Service cover for a robot joint, taken off to reach its boards and brake.

Interfaces, from the centre of the housing's flat face:
- The face's outline is an ellipse, 157.6 × 120.8 mm.
- Four M3 threads at ±53 mm along and ±32 mm across; the screws should go 5 mm deep.
- A soft foam gasket, 1.5 mm thick, lies between. It must be squeezed to 1.0 mm, whoever tightens the screws. It has 5.4 mm holes at the screws.
- Inside, the brake's release knob stands 51 mm above the face, about 9 mm from the centre along the ellipse.

People work beside the arm, so no sharp corners. Dust and hosing, IP66. It carries no load but knocks. 450 a year.

A curved shell needed 450 times a year justifies a mould, and ABS takes knocks without denting. The wall is about 2.5 mm.

The shape is a skirt on the elliptical face, a bevel and a crown that leans by 31°. It rises highest near the middle, where the release knob stands. The inner corners are rounded, so the plastic flows evenly and knocks find no notch. People work beside the arm, so the outer corners at shoulder and crown are rounded too, to a radius of at least 1.5 mm. The two lower screw pockets open out through the skirt: closed, their mouths would end on the low side in an edge of under 40°, and open they end in one of about 125°. The program leaves the rim's outer edge and the pockets' mouths without a round. The mould must give them one of 0.5 mm, so its drawing has to ask for it; at the rim that still leaves the foam a face 2 mm wide.

Round each screw a flanged bush of zinc-plated steel passes through cap and gasket and stands on the housing. The screws clamp on these bushes, and the foam presses the cap up against their flanges, so it ends at 1.0 mm whoever tightens the screws. Collars moulded on the cap wouldn't hold under every hand: 1 N m on an M3 screw pulls with about 1 / (0.2 × 0.003) = 1670 N. That is 125 N/mm² on the 13.3 mm² of a collar that fills the gasket's hole, and ABS yields at about 45. On the bush's 10.6 mm² it is 158 N/mm², and even mild steel yields at 235.

The bushes are 3.4 mm inside and 5 mm outside, and reach from the housing to the screw's head: 5 mm long at two screws and 20 mm at the others. The flange is 7 mm wide and 0.5 mm thick, so the pocket's floor lies 0.5 mm under the screw's seat, and the cap's hole is 5.1 mm wide at the gasket.

Two screws seat 5 mm above the face and take M3 × 10. The other two seat at 20 mm and take M3 × 25; sleeves lead their bushes down and press the foam round them, which keeps out water from the pockets. Those two pockets open out through the bevel, since a closed rim would end there in a feather edge. Pockets and bosses taper by about 2° to leave the mould.

CAD program (build123d, mm):

```python
"""Large cap."""

import math
from functools import cache
from build123d import *

class Sizes(dict):
    """The named sizes of one kind of joint."""

    def __getattr__(self, name):
        return self[name]

    def __setattr__(self, name, size):
        self[name] = size


EDGE = 0.4  # lead-in chamfer
CLEAR = {1.6: 1.8, 2: 2.4, 2.5: 2.9, 3: 3.4, 4: 4.5, 5: 5.5, 6: 6.6, 8: 9, 16: 17.5}
BOARD, BAND, GASKET, SQUEEZE = 1.6, 1.5, 1.5, 0.5
POCKET_FLOOR = 1  # under a brake spring
BUSH = (3.5, 3, 2.5)
SPACER = 2
PILLAR = 8
MAGNET = (20, 33.5, 1.5)
SENSOR_GAP = 1.4
ENCODER_HUB, ENCODER_HUB_LIP = (23, 4.3), 1
CAP_LIFT = GASKET - SQUEEZE
CAP_BUSH = (5, 7, 0.5)  # the steel bush round a cap screw: its diameter, and its flange's diameter and thickness
LARGE = Sizes(
    name="Large", d=128, wall=6, blend=65, seam=15, opening=(78.8, 60.4),
    cap_wall=2.5, cap_screw=3, cap_holes=(53, 32), cap_grip=5, cap_pocket=8.5, cap_boss=9,
    spigot=116, rim=88, radial=5, radials=12, radial_length=12, key=(4, 10), seal=124,
    gear_flange=8, ring=15, hood_plate=7.5, floor=6, out_screw=5, out_screws=12, out_length=12, dowel=5,
    motor=90, pilot_long=3, nose=48, bulkhead=5, ties=83, tie=4, notch=12, lead_groove=4.5,
    stator=76, rotor_bore=28, shaft_bore=19, hub_bore=24,
    cam_flange=50, cam_flange_width=4, cam_pilot=30, cam_circle=42, cam_screw=3, cam_length=8,
    front_bearing=("6806", 30, 42, 7), rear_bearing=("6805", 25, 37, 7), tube_bearing=("6803", 17, 26, 5),
    shaft_seal=(30, 37, 4), tube_seal=(18, 24, 4), snap_ring=(33.6, 38.2, 1.5),
    tube=18, tube_bore=14, plate_floor=4, plate_bore=76, cone=(36, 37.4), cone_ring=3.5, brake_ring=52, star=72, tooth=4,
    brake_circle=44, brake_holes=8, brake_screw=2.5, brake_length=10, star_gap=3, support=3, support_bore=50,
    spring=Sizes(wire=0.7, outer=4.4, coils=4.5, free=7.8, fitted=5.8),  # 10.7 N/mm, 21.5 N
    solenoid=(16, 18), solenoid_at=33, solenoid_thread=12, plunger=6, knob=9,
    pillars=33, encoder_board=75, driver_board=90, reliefs=[(37, 16, 43), (37, 16, -43)],  # in the driver board's edge, round the cap screws' bosses
    nudge=4.2, loop=27, bundle=4.2,  # a board's first shift, the bus loop's height and the bus's diameter
    cut=dict(motor=62, lead=105, link=125, encoders=40, brake=20, tube=56, branch=92, tube_signal=45, branch_signal=108, wrist=46),  # free lengths
    sensor_plug=30, plugs=dict(tube=(4, -21), branch=(4, 20), tube_signal=(-8, -23), branch_signal=(-3.5, 21), wrist=(-13, -14), motor=(30.5, 0), encoder=(-4, -35), brake=(-17.5, 0)),
)
SMALL = Sizes(
    name="Small", d=84, wall=4.5, blend=46, seam=4, opening=(55.6, 40.5),
    cap_wall=2, cap_screw=2.5, cap_holes=(42.5, 20), cap_grip=3.5, cap_pocket=6, cap_boss=7.5,
    spigot=74, rim=55, radial=4, radials=8, radial_length=8, key=(3, 8), seal=80,
    gear_flange=6, ring=10.5, hood_plate=5.5, floor=4, out_screw=3, out_screws=8, out_length=8, dowel=3,
    motor=62, pilot_long=2.5, nose=30, bulkhead=3.5, ties=56, tie=3, notch=10, lead_groove=3,
    stator=50, rotor_bore=16, shaft_bore=12, hub_bore=14.5,
    cam_flange=30, cam_flange_width=2.5, cam_pilot=19.5, cam_circle=24, cam_screw=2, cam_length=5,
    front_bearing=("6803", 17, 26, 5), rear_bearing=("6802", 15, 24, 5), tube_bearing=("6700", 10, 15, 4),
    shaft_seal=(17, 23, 3), tube_seal=(11, 17, 4), snap_ring=(21.3, 24.8, 1),
    tube=11, tube_bore=8, plate_floor=3, plate_bore=51, cone=(22, 23), cone_ring=2.5, brake_ring=34.5, star=49, tooth=3,
    brake_circle=28.5, brake_holes=4, brake_screw=1.6, brake_length=8, star_gap=2.5, support=2.5, support_bore=35,
    spring=Sizes(wire=0.5, outer=3, coils=3.5, free=4.6, fitted=3.5),  # 11.6 N/mm, 12.8 N
    solenoid=(11, 14), solenoid_at=23, solenoid_thread=8, plunger=4, knob=7,
    pillars=21, encoder_board=49.5, driver_board=61, reliefs=[],
    nudge=1, loop=21, bundle=2.6,
    cut=dict(motor=65, lead=95, link=105, encoders=35, brake=20, tube=31, branch=70, tube_signal=29, branch_signal=79),
    sensor_plug=20.8, plugs=dict(tube=(3.5, -13), branch=(3, 12), tube_signal=(-4.5, -12), branch_signal=(-6, 12.5), motor=(24.8, 0), encoder=(-3, -25), brake=(-12, 0)),
)
for f in (LARGE, SMALL):
    f.r = f.d / 2
    f.sleeve = f.d - 2 * BAND
    f.collar, f.seam_ring = f.spigot - 10, f.spigot - 8
    f.groove = f.seam_ring + 0.4  # the O-ring is stretched over the groove's inner wall, and stays there upside down
    f.peak = -f.plate_floor - f.cone_ring - 1  # ridge of the double cone
    f.star_back = f.peak - 0.5 - f.cone_ring
    f.preload_back = f.peak + 0.2
    f.spring_back = f.star_back + f.cone_ring - POCKET_FLOOR - f.spring.fitted
    f.plate_back = f.star_back - f.star_gap
    f.support_back = f.plate_back - f.support
    f.shaft_end = f.peak - 1
    f.tube_seat = f.shaft_end - 1
    f.encoder_at = f.support_back - SPACER
    f.motor_ring_at = f.encoder_at + SENSOR_GAP  # the two rings face the board from opposite sides
    f.output_ring_at = f.encoder_at - BOARD - SENSOR_GAP - MAGNET[2]
    f.tube_end = f.output_ring_at - ENCODER_HUB[1] + ENCODER_HUB_LIP
    f.board_bore, f.hub_boss = f.tube_bearing[1] + 1.5, f.tube_bearing[1] + 6
    f.bush = f.tube_bore + 2 * BUSH[0]
    f.liner = f.tube_bore - 0.2  # of the plastic at both ends of the cable tube, so that no wire touches a metal edge
    f.post_at = f.tube_bore / 2 - 0.7
    f.tie_at = f.post_at - f.bundle / 2
    f.driver_at = f.encoder_at - BOARD - PILLAR
LARGE_CAP = Sizes(f=LARGE, slope=31, shoulder=(28, 42, 49, 52), crown=(32, 47.5, 41.5, 43.5), dome=2, lip=1.4, side=1.05, screws=(10, 10, 25, 25), sills=(0, 0, 5, 5), ribs=())
CAP_RIB, SILL_ANGLE = 1.2, 35
CAP_ROUND = 1.5  # how far a cap's rounds, inside and outside, run along each wall


def polar(r, angle, z=0):
    return (r * math.cos(math.radians(angle)), r * math.sin(math.radians(angle)), z)


def cap_spots(f):
    """The cap screws on the seam plane."""
    u, v = f.cap_holes
    return [(-u, -v), (-u, v), (u, -v), (u, v)]


def outward(u, v):
    """The way from a cap screw to the nearest wall."""
    return math.degrees(math.atan2(2 * v, u))


def cap_seats(c):
    return [long - c.f.cap_grip for long in c.screws]


def spin(points, plane=Plane.XY, mode=Mode.ADD, arc=360):
    """Revolves an outline of (diameter, z) about the z axis of plane."""
    with BuildSketch(Plane(plane.origin, plane.x_dir, -plane.y_dir)) as outline:
        Polygon(*[(d / 2, z) for d, z in points], align=None)
    return revolve(outline.sketch, Axis(plane.origin, plane.z_dir), arc, mode=mode)


def annulus(bore, d, z0, z1, plane=Plane.XY, mode=Mode.ADD):
    return spin([(bore, z0), (d, z0), (d, z1), (bore, z1)], plane, mode)


def stepped(rows, end, side, edge=EDGE, first=0, last=0):
    """One side of a turned outline from rows of (diameter, z at which it begins), with its corners chamfered. side: 1 outside, -1 inside; first, last: other chamfers at its ends."""
    points = []
    for k, (d, z0) in enumerate(rows):
        z1 = rows[k + 1][1] if k + 1 < len(rows) else end
        drop = [side * (d - rows[n][0]) / 2 if 0 <= n < len(rows) else math.inf for n in (k - 1, k + 1)]
        a, b = (own if own and v == math.inf else edge if v > 2 * edge else 0 for v, own in zip(drop, (first, last)))
        points += [(d - 2 * side * a, z0)] * bool(a) + [(d, z0 + a), (d, z1 - b)] + [(d - 2 * side * b, z1)] * bool(b)
    return points


def turn(profile):
    outside, inside = profile
    return spin(outside + inside[::-1])


def blend(rings, weights):
    """The skin that rings steer, as four quarters. A ring is its centre (x, z), its long half axis (x, z) and its half width."""
    square = [(1, 0), (1, 1), (0, 1), (-1, 1), (-1, 0), (-1, -1), (0, -1), (1, -1), (1, 0)]
    return [Face.make_bezier_surface([[(x + a * u, b * r, z + a * w) for a, b in square[k:k + 3]] for (x, z), (u, w), r in rings],
                                     [[w, w * math.sqrt(0.5), w] for w in weights]) for k in (0, 2, 4, 6)]


def ring_toward(a, b, far):
    """The ring that lies so far from a on the way to b, measured along their sides."""
    share = far / math.dist((*a[0], a[2]), (*b[0], b[2]))
    mix = lambda p, q: p + share * (q - p)
    return tuple(map(mix, a[0], b[0])), tuple(map(mix, a[1], b[1])), mix(a[2], b[2])


def closed(skin):
    """The solid within a skin that is open at both ends."""
    shell = Shell(skin)
    edges = [e for face in shell.faces() for e in face.edges()]
    return Solid(Shell([*shell.faces(), *(Face(rim) for rim in Wire.combine(e for e in edges if edges.count(e) == 1))]))


def cap_body(c, wall=0):
    """A cap as a solid on its seam plane, or with wall the room in it: skirt, bevel and domed crown."""
    along, down, _ = polar(1, c.slope)

    def ring(u, z, a, b, rise=0):
        return (u + rise * down, z + rise * along), (a * along, -a * down), b

    (long, wide), (u, z, a, b), (cu, cz, ca, cb) = c.f.opening, c.shoulder, c.crown
    rim = ((0, CAP_LIFT), (long - c.lip * wall, 0), wide - c.side * wall)
    shoulder = ring(u, z, a - 0.9 * wall, b - 0.9 * wall, -0.55 * wall)
    crown = ring(cu, cz, ca - 0.35 * wall, cb - 0.35 * wall, -wall)
    top = [ring(cu, cz, share * ca, share * cb, c.dome - wall) for share in (0.55, 0.1)]
    skin, start = [], rim
    for corner, beyond in ((shoulder, crown), (crown, top[0])):
        before, after = (ring_toward(corner, other, CAP_ROUND) for other in (start, beyond))
        skin += blend([start, before], (1, 1))
        skin += blend([before, corner, after], (1, 1, 1))
        start = after
    return closed(skin + blend([start, *top], (1, 1, 1)))


def cap_outside(c):
    f = c.f
    with BuildPart() as body:
        add(cap_body(c))
        for x, y, _ in (polar(1, angle) for angle in c.ribs):  # fine ribs down the bevel
            high, low = (Vector(u + a * x, b * y, z - CAP_RIB / 4) for u, z, a, b in (c.crown, c.shoulder))
            long = (low - high).length
            spin([(0, 0), (CAP_RIB, 2), (CAP_RIB, long - 2), (0, long)], Plane(high, (low - high).cross(Vector(0, 0, 1)), low - high))
        for (u, v), seat, sill in zip(cap_spots(f), cap_seats(c), c.sills):
            hole, floor = CAP_BUSH[0] + 0.1, seat - CAP_BUSH[2]  # the bush's flange lies between floor and seat
            spin([(0, 0), (hole, 0), (hole + floor / 50, floor), (f.cap_pocket, floor), (f.cap_pocket + 2, floor + 30), (0, floor + 30)], Plane((u, v, 0)), Mode.SUBTRACT)
            if sill is not None:  # the pocket opens out through the bevel, or through the skirt
                angle = math.copysign(SILL_ANGLE, v) if u > 0 else outward(u, v)
                with BuildSketch(Plane((u, v, seat + sill), polar(1, angle))):
                    Rectangle(f.cap_pocket, f.cap_pocket - 1, align=(Align.MIN, Align.CENTER))
                extrude(amount=20, taper=-2, mode=Mode.SUBTRACT)
    return body.part


def cap_room(c):
    """The room in a cap, less the screw bosses, which run into the skirt"""
    f = c.f
    with BuildPart() as room:
        add(cap_body(c, f.cap_wall))
        for (u, v), seat in zip(cap_spots(f), cap_seats(c)):
            tall = f is LARGE and seat > 3 * f.cap_wall
            with BuildSketch(Plane.XY.offset(seat - f.cap_wall if tall else -1)):
                with Locations(Vector(u, v) + Vector(polar(5, outward(u, v)))):
                    SlotCenterToCenter(10, f.cap_pocket + 2 + tall, rotation=outward(u, v))
            extrude(amount=50, taper=-2, mode=Mode.SUBTRACT)
            if tall:  # a sleeve leads the screw's bush down to the gasket
                spin([(0, 0), (CLEAR[f.cap_screw] + 4.6, 0), (CLEAR[f.cap_screw] + 5.3, seat), (0, seat)], Plane((u, v, 0)), Mode.SUBTRACT)
    return room.part


def cap(c):
    """The screws clamp on steel bushes that stand on the housing, and these set the gasket's squeeze"""
    with BuildPart() as part:
        add(cap_outside(c))
        add(cap_room(c), mode=Mode.SUBTRACT)
    return part.part


def turned(profile):
    with BuildPart() as part:
        turn(profile)
    return part.part


def ring(bore, d, z0, z1, edge=0.25):
    return turned((stepped([(d, z0)], z1, 1, edge), stepped([(bore, z0)], z1, -1, edge)))


@cache
def make_large_cap():
    return cap(LARGE_CAP)


result = make_large_cap()
```
